This is the gripping side of a robot hand's palm: a skin over cords, a circuit board and a metal frame. Origin: middle of the wrist axis; x to the thumb, y to the back, z to the fingers.

- It meets the back cover at y = 0, from x = -50 to 33 at its widest, and starts 6 mm above the wrist axis.
- Frame: M2 screws from the front at (x, z) = (-28.7, 12) and (21, 11), on bosses that end at y = -7. Two 2.2 mm tapping screws come from the back through bosses that end at y = -1, at (-23.5, 53.5) and (8.5, 64.5).
- The thumb's root comes out on the +x side between about z = 15 and 70, and swings 70 degrees.
- The little finger swings 15 degrees toward the palm.
- Objects should sit steadily in the palm.
- 10,000 a year.

A large, curved, lightly loaded skin at this volume is a moulding. PC-ABS is tough enough for knocks, and a 1.6 mm wall keeps it light.

The surface is dished by up to 4.5 mm in the middle, so round objects settle there. Most of the thumb side is cut open as a window. Its edge is raised by 0.5 mm at the thumb and at the index finger's root. The upper rim follows the knuckles, and is cut lower at the little finger, which comes forward as the palm arches.

At the wrist end two sunk screws clamp a 1.5 mm floor on the frame's bosses. Near the fingers no screw head shows: two solid posts reach back to the frame and take 6.3 mm of each tapping screw in a 10.3 mm deep hole. All posts, bosses and walls draw in one direction, with draft, so the mould needs no slides.

CAD program (build123d, mm):

```python
"""Palm cover."""

import math
from bisect import bisect
from functools import cache
from itertools import accumulate
from build123d import *

DRAFT = 1.2
X, Y, Z = Vector(1, 0, 0), Vector(0, 1, 0), Vector(0, 0, 1)
FORK = (5.5, 7.2)
SPREAD_Y = 3
PALM = [(3, -30.5, 27.5, 15, 0, 15.5), (13, -36.5, 30.5, 18, 0, 18), (26, -43.5, 33, 18.5, 2.5, 21), (40, -48.5, 33, 17.5, 4.5, 21),
        (53, -50, 33, 16, 4.5, 19), (69, -50, 33, 14.5, 3, 17.3), (93, -50, 33, 13.5, 0.5, 16.5)]
PALM_WALL, PALM_FOOT, PALM_FULL, HOLLOW_X, HOLLOW_WIDE = 1.6, 6, (3.6, 4.5), -4, 15
PALM_TOP = [(-60, 48), (-49.5, 53.5), (-46, 61), (-33, 65), (-28.5, 78), (-12.5, 82), (-6, 88.5), (12, 89.5), (26, 89), (42, 79)]
PALM_FRONT_TOP = [*PALM_TOP[:2], (-46, 56.5), (-24, 67), (-23.5, 79), *PALM_TOP[5:]]  # the palm side leaves room for the little finger as the arch closes
THENAR = [(45, 15), (4, 18), (-9.5, 23), (-10.5, 46), (0, 50), (12, 52), (26, 68), (45, 71)]
THENAR_LIPS, LIP_HIGH = [[(-14.5, 20), (2, 15), (16, 14.2), (27.5, 14), (27.5, 22), (-12.5, 26)], [(13, 60), (16.5, 68.7), (28.5, 72.6), (28.5, 56), (16, 54)]], 0.5
PALM_SCREWS, BOSS_D, BOSS_Y = [(-28.7, 12), (21, 11)], 4.6, -7
TIE_SCREWS, TIE_Y, TIE_GRIP = [(-23.5, 53.5), (8.5, 64.5)], -1, 10.3  # from the back, through the frame into the palm cover
PLATE = (SPREAD_Y + FORK[1], SPREAD_Y + FORK[1] + 1.6)  # the frame's back plate
BAND_Y = 13.7


def lean(depth, angle=DRAFT):
    return depth * math.tan(math.radians(angle))


def polar(r, angle):
    return r * math.cos(math.radians(angle)), r * math.sin(math.radians(angle))


def box(u0, u1, v0, v1):
    return [(u0, v0), (u1, v0), (u1, v1), (u0, v1)]


def prism(points, axis, start, end, radius=0, taper=DRAFT):
    """An outline on the two other axes, drawn along the axis from start to end; it narrows by the taper. One point: a round of that radius."""
    k = "xyz".index(axis)
    along = (X, Y, Z)[k]
    plane = Plane(along * start, x_dir=(Y, Z, X)[k], z_dir=along * (end - start))
    flat = [tuple(plane.to_local_coords(Vector(*p[:k], start, *p[k:])))[:2] for p in points]
    with BuildPart() as solid:
        with BuildSketch(plane) as outline:
            if len(flat) == 1:
                with Locations(flat[0]):
                    Circle(radius)
            else:
                area = sum(p[0] * q[1] - p[1] * q[0] for p, q in zip(flat, flat[1:] + flat[:1]))
                Polygon(*flat[::1 if area > 0 else -1], align=None)
                if radius:
                    fillet(outline.vertices(), radius)
        extrude(amount=abs(end - start))
        if taper:
            draft(solid.faces().sort_by(Axis(plane.origin, plane.z_dir))[1:-1], plane, taper)
    return solid.part


def row_at(rows, z):
    """The row at z, on curves that pass through the given rows and never overshoot them."""
    rates = [[(v - u) / (b[0] - a[0]) for u, v in zip(a, b)] for a, b in zip(rows, rows[1:])]
    slopes = [rates[0], *([2 * p * q / (p + q) if p * q > 0 else 0 for p, q in zip(a, b)] for a, b in zip(rates, rates[1:])), rates[-1]]
    k = min(max(bisect([r[0] for r in rows], z) - 1, 0), len(rows) - 2)
    h = rows[k + 1][0] - rows[k][0]
    t = (z - rows[k][0]) / h
    return [(1 + 2 * t) * (1 - t) ** 2 * a + t * (1 - t) ** 2 * h * p + t * t * (3 - 2 * t) * b + t * t * (t - 1) * h * q
            for a, b, p, q in zip(rows[k], rows[k + 1], slopes[k], slopes[k + 1])]


def arch(z, x0, x1, depth, full, hollow=0, y=0, spans=16):
    """Half a section, from x1 over the crown at depth to x0. full: 2 is an ellipse, 5 nearly square. Its sides lean in by the draft."""
    half, side, fine = (x1 - x0) / 2, lean(abs(depth), 1.5), []
    for k in range(401):
        cos, sin = polar(1, k * 180 / 400)
        rise = abs(sin) ** (2 / full) if 0 < k < 400 else 0
        x = x0 + half + (half - side * rise) * math.copysign(abs(cos) ** (2 / full), cos)
        fine.append(Vector(x, y + rise * (depth + hollow * math.exp(-((x - HOLLOW_X) / HOLLOW_WIDE) ** 2)), z))
    run = [0, *accumulate((b - a).length for a, b in zip(fine, fine[1:]))]
    spots = [(bisect(run, s := run[-1] * k / spans) - 1, s) for k in range(1, spans)]
    points = [fine[0], *(fine[i] + (fine[i + 1] - fine[i]) * ((s - run[i]) / (run[i + 1] - run[i])) for i, s in spots), fine[-1]]
    ways = [Vector(-side, way * depth, 0).normalized() * (run[-1] / spans) for way in (1, -1)]
    return Edge.make_spline(points, ways, parameters=list(range(spans + 1)), scale=False)


def half_section(*sizes, **more):
    edge = arch(*sizes, **more)
    return Wire([edge, Edge.make_line(edge @ 1, edge @ 0)])


@cache
def palm_body(side, inset=0):
    """The palm side (-1) or the back (1), from the seam at y = 0; a negative inset lies outside."""
    sections = []
    for k in range(13):
        z, x0, x1, front, hollow, back = row_at(PALM, PALM[0][0] + (PALM[-1][0] - PALM[0][0]) * k / 12)
        depth = (front if side < 0 else back) - inset
        sections.append(half_section(z, x0 + inset, x1 - inset, side * depth, PALM_FULL[side > 0], hollow * (side < 0), spans=24))
    return Solid.make_loft(sections)


def palm_cuts(side):
    """What is cut from a palm cover: above the knuckles, below the wrist and, on the palm side, the thumb's window."""
    outlines = [((PALM_FRONT_TOP if side < 0 else PALM_TOP) + [(42, 110), (-60, 110)], 4), (box(-60, 45, -10, PALM_FOOT), 0)] + [(THENAR, 4)] * (side < 0)
    return [prism(points, "y", 0, 40 * side, radius) for points, radius in outlines]


def palm_bosses(side):
    """A cover's sunk screws: the spot, where the boss meets the frame, and the floor of its counterbore."""
    if side < 0:
        return [(spot, BOSS_Y, BOSS_Y - 1.5) for spot in PALM_SCREWS]
    return [(spot, foot, foot + 1) for spots, foot in ((PALM_SCREWS, PLATE[1]), (TIE_SCREWS, BAND_Y)) for spot in spots]


side = -1

with BuildPart() as room:
    add(palm_body(side, PALM_WALL))
    add([prism([spot], "y", 22 * side, foot, 3.6) for spot, foot, _ in palm_bosses(side)], mode=Mode.SUBTRACT)
    if side < 0:
        add([prism([spot], "y", -22, TIE_Y, BOSS_D / 2 + 0.2) for spot in TIE_SCREWS], mode=Mode.SUBTRACT)
with BuildPart() as cover:
    add(palm_body(side))
    if side < 0:
        add([prism(outline, "y", -2, -22, 1.5) & palm_body(side, -LIP_HIGH) for outline in THENAR_LIPS])
    add(room.part, mode=Mode.SUBTRACT)
    add(palm_cuts(side), mode=Mode.SUBTRACT)
    add([prism([spot], "y", 22 * side, floor, 2.15 + lean(22 - abs(floor))) + prism([spot], "y", floor + side, 0, 1.2, 0) for spot, _, floor in palm_bosses(side)], mode=Mode.SUBTRACT)
    if side < 0:
        add([prism([spot], "y", TIE_Y, TIE_Y - TIE_GRIP, 0.88, 0.5) for spot in TIE_SCREWS], mode=Mode.SUBTRACT)

result = cover.part
```
